- Clamps a bath mixer's inlet to its wall connection. Distances are from the wall, along the inlet axis.
- Wall side: a G3/4 male thread that ends at 26.4 mm.
- Mixer side: a nipple with a 24 mm flange from 28 to 30 mm, and a 20.5 mm shank in front of it. A flat rubber washer fills the gap at 26.4 to 28 mm.
- Room: a cover plate may reach 19 mm at the thread, and the mixer's body begins at 40.5 mm.
- Clamping force about 1.5 kN, plus water at 16 bar on the 24 mm washer, plus 16 N·m of bending from a hand on the spout.
- In plain view, wet, tightened on site with a spanner.
- Two per mixer, 40,000 a year.

The nut turns freely on the nipple and pulls its flange back. A 2.5 mm lip with a 21.5 mm hole clears the 20.5 mm shank and catches 89 mm² of the flange. 1.5 kN of clamping and 0.7 kN of water make about 25 MPa there, and the bending adds up to 33 MPa at one edge.

It is 13.5 mm long and reaches back to 19 mm, so it covers 7.4 mm of the union's thread, about four turns. A relief 27 mm across between thread and lip gives the threading tool its run-out.

The outside is a 32 mm round with two flats, 30 mm apart, on the front 8 mm. This looks calmer than a hexagon and still takes a spanner. Turned from brass CW617N tube, it wastes little metal in the bore; the flats are milled and the nut is chromed.

The model, in CadQuery:

```python
"""Union nut. Z runs from its rear end, 19 mm from the wall, towards the mixer."""

import cadquery as cq

G34 = (26.441, 1.814)
RELIEF = 2.8  # run-out of a pipe thread
NUT_D = 32
NUT_L = 13.5
NUT_CHAMFER = 1.5
NUT_HOLE = 21.5
NUT_AF, NUT_FLAT, NUT_BLEND = 30, 8, 4
NUT_LIP, NUT_RELIEF = 2.5, 27
REAR_CHAMFER = 0.4


def nut_flats():
    """The flatted end of the nut, with its corners blended."""
    return (
        cq.Workplane("XY", origin=(0, 0, NUT_L - NUT_FLAT))
        .circle(NUT_D / 2)
        .extrude(NUT_FLAT)
        .intersect(cq.Workplane("XY").box(NUT_AF, 2 * NUT_D, 4 * NUT_L))
        .edges("|Z")
        .fillet(NUT_BLEND)
    )


lip = NUT_L - NUT_LIP

# Half section: outside from the rear to the front, then back through the bore
nut = (
    cq.Workplane("XZ")
    .polyline(
        [
            (NUT_D / 2 - REAR_CHAMFER, 0),
            (NUT_D / 2, REAR_CHAMFER),
            (NUT_D / 2, NUT_L - NUT_CHAMFER),
            (NUT_D / 2 - NUT_CHAMFER, NUT_L),
            (NUT_HOLE / 2, NUT_L),
            (NUT_HOLE / 2, lip),
            (NUT_RELIEF / 2, lip),
            (NUT_RELIEF / 2, lip - RELIEF),
            (G34[0] / 2, lip - RELIEF),
            (G34[0] / 2, 0),
        ]
    )
    .close()
    .revolve(360, (0, 0, 0), (0, 1, 0))
)

waste = (
    cq.Workplane("XY", origin=(0, 0, NUT_L - NUT_FLAT))
    .circle(NUT_D)
    .extrude(NUT_FLAT)
    .cut(nut_flats())
)

result = nut.cut(waste)
```
